A cart's 10.9 kg battery slides into a tray from the side until it meets an end stop. Something must then keep it there, and come away by hand when the battery is exchanged.

- Datum: the tray's top face and the battery's front face.
- The battery stands 5 mm above the tray on two runners, which leave 170 mm free between them. Its lower edges are rounded to 4 mm.
- Two M5 threads in the tray, 116 mm apart, lie 18 mm in front of the battery. The tray ends at 32 mm.
- The battery's handle starts 73 mm above the tray and must stay free.
- Battery position varies by about 2 mm either way, and no rattle is allowed.
- Sideways knocks push with 50 N.
- No tools for release. Indoor use; 200 needed a year.

The battery's position varies, so the retainer is pushed up against it and then clamped. A plain angle does this: 2 mm DC01, laser-cut, folded once and zinc-plated.

It is 150 long, which leaves 10 mm to the runner at each end. The upright is 32 high. It bears on the battery above its rounded edge and stays well below the handle. The foot reaches 30 mm forward, just inside the tray's edge.

Two slots, 11 x 5.5 mm, let the angle move 3 mm either way under M5 thumb screws. Finger-tight at 0.5 N m, each clamps with about 500 N. At a friction of 0.15 the pair holds 150 N, three times the knock.

With 50 N at its top edge, the upright bends to 1.55 N m / 100 mm³, about 16 MPa.

CAD program (CadQuery, mm):

```python
"""Battery retainer. The tray's top face is at z = 0, the battery's front face at y = -140, looking to -y."""

import cadquery as cq

TRAY_T = 2
BATTERY, BATTERY_Y = (220, 290, 120), 5
BATTERY_FRONT = BATTERY_Y - BATTERY[1] / 2
RETAINER_L, RETAINER_H, RETAINER_FOOT, RETAINER_SLOT, THUMB_X, THUMB_Y = 150, 32, 30, 11, 58, -158
CLEAR = {3: 3.4, 4: 4.5, 5: 5.5, 6: 6.6, 8: 9}
SIDES = (1, -1)
THUMB_HOLES = [(a * THUMB_X, THUMB_Y) for a in SIDES]

# Sheet bent to an inner radius of one thickness
retainer = (
    cq.Workplane("YZ")
    .moveTo(BATTERY_FRONT - RETAINER_FOOT, 0)
    .lineTo(BATTERY_FRONT - 2 * TRAY_T, 0)
    .tangentArcPoint((2 * TRAY_T, 2 * TRAY_T))
    .lineTo(BATTERY_FRONT, RETAINER_H)
    .lineTo(BATTERY_FRONT - TRAY_T, RETAINER_H)
    .lineTo(BATTERY_FRONT - TRAY_T, 2 * TRAY_T)
    .tangentArcPoint((-TRAY_T, -TRAY_T))
    .lineTo(BATTERY_FRONT - RETAINER_FOOT, TRAY_T)
    .close()
    .extrude(RETAINER_L / 2, both=True)
)

# it is pushed up to the pack, then clamped
slots = cq.Workplane("XY").pushPoints(THUMB_HOLES).slot2D(RETAINER_SLOT, CLEAR[5], 90).extrude(TRAY_T)

result = retainer.cut(slots)
```
